A drone's propeller and motor bell turn on this shaft at up to 5,000 rpm. From the motor's seating face, two bearings of 6 × 13 × 5 mm lie at -0.5 to 4.5 mm and at 19 to 24 mm. The bell's cap, with a 6.00 mm bore chamfered by 0.3 mm at its lower end, sits from 25.5 to 30 mm, and the propeller's hub, bored 6.05 mm, from 30 to 39.6 mm with a flat strap on top. The propeller is screwed to the cap, so no torque passes here. Thrust is 50 N upward, and in forward flight the propeller bends the shaft by about 3 N m, reversed at every turn. Cap and hub must stay on if a fit loosens. It works in open air, and 1,800 are made each year.

Bending that reverses 83 times a second decides this part. The worst place is just under the upper bearing's shoulder, where the diameter is 5.7 mm: 3,000 / (π × 5.7³ / 32) = 165 MPa. Stainless steel 420, hardened to about 48 HRC, should bear that for good, which a fatigue test must confirm. It is turned with stock, hardened, then ground.

Sharp corners would raise the stress. Under the shoulder is a round relief of 0.3 mm radius, 0.15 mm deep, and the cap's seat starts with a 0.3 mm fillet. The relief's curve reaches 0.15 mm out from the journal, and the bore of the upper bearing's ring may be rounded by only 0.15 mm, so the ring just clears the curve and seats on the shoulder. A relief of 0.5 mm radius and 0.1 mm depth would reach 0.4 mm out, and the ring would ride on the curve, up to 0.1 mm short of the shoulder and just where the bending is worst. That larger relief would leave 5.8 mm of diameter and lower the stress to 3,000 / (π × 5.8³ / 32) = 157 MPa. The tighter curve also concentrates it more, about 1.95 times instead of 1.75, so the peak is about 320 MPa instead of 275; the fatigue test must be made on shafts with this relief.

A collar 11 mm wide carries the cap, which is pressed on with 0.03 mm of interference. The shaft ends 0.3 mm below the hub's top, so a screw in its upper M3 thread clamps strap, hub and cap down on the collar. A second thread below takes a screw and washer, which pass the thrust to the lower bearing.

The part in CadQuery (millimetres):

```python
"""Rotor shaft. The bell's cap is pressed on against the collar. The shaft runs on through the propeller's hub, and a screw in its end clamps both on the collar.
Forward flight bends it to and fro at every turn, so it is hardened, and its corners are round. With stock, it is the blank for grinding."""

import math
import cadquery as cq

END_FLOAT = 0.1
BELL_TOP = 28
BELL_BOSS = 30
ROTOR_SHAFT, ROTOR_BEARING, BEARINGS_Z = 6, (6, 13, 5), (-0.5, 19)
SHAFT_SHOULDER, SHAFT_RELIEF = BEARINGS_Z[1] + ROTOR_BEARING[2], (0.3, 0.15)  # radius and depth of the relief under that shoulder; it clears a bearing's bore rounded by 0.15
CAP_SEAT, CAP_FILLET = ROTOR_SHAFT + 0.03, 0.3  # the fillet lies inside the cap's lead-in
BLADE_ROOT = 4.5
BLADE_WASHER = 0.8
PROP_HUB_T = 3.5
BLADE_GAP = BLADE_ROOT + 2 * BLADE_WASHER

BELL_WEB = BELL_TOP - 2.5
ROTOR_TOP = BELL_BOSS + PROP_HUB_T + BLADE_GAP - 0.3
stock = 0

r, seat, low, (radius, depth) = ROTOR_SHAFT / 2, CAP_SEAT / 2 + stock, BEARINGS_Z[0] - END_FLOAT, SHAFT_RELIEF
journal = r + stock

section = (
    cq.Workplane("XZ")
    .moveTo(0, low)
    .lineTo(r - 0.3, low)
    .lineTo(journal, low + 0.3 + stock)
)
if stock:
    section = section.lineTo(journal, SHAFT_SHOULDER)
else:
    relief_z = SHAFT_SHOULDER - radius
    section = (
        section
        .lineTo(r, relief_z - math.sqrt(radius**2 - (radius - depth) ** 2))
        .threePointArc((r - depth, relief_z), (r - depth + radius, SHAFT_SHOULDER))
    )
section = (
    section
    .lineTo(r + 1, SHAFT_SHOULDER)
    .lineTo(r + 1, SHAFT_SHOULDER + 0.4)
    .lineTo(r + 2.5, SHAFT_SHOULDER + 0.4)
    .lineTo(r + 2.5, BELL_WEB)
)
if stock:
    section = section.lineTo(seat, BELL_WEB)
else:
    section = (
        section
        .lineTo(seat + CAP_FILLET, BELL_WEB)
        .tangentArcPoint((seat, BELL_WEB + CAP_FILLET), relative=False)
    )
section = (
    section
    .lineTo(seat, BELL_BOSS - 0.1)
    .lineTo(journal, BELL_BOSS)
    .lineTo(journal, ROTOR_TOP - 0.3 - stock)
    .lineTo(r - 0.3, ROTOR_TOP)
    .lineTo(0, ROTOR_TOP)
    .close()
)

shaft = section.revolve(360, (0, 0), (0, 1))
shaft = shaft.faces("<Z").workplane(origin=(0, 0, low)).hole(3, 9)
shaft = shaft.faces(">Z").workplane(origin=(0, 0, ROTOR_TOP)).hole(3, 9)

result = shaft
```
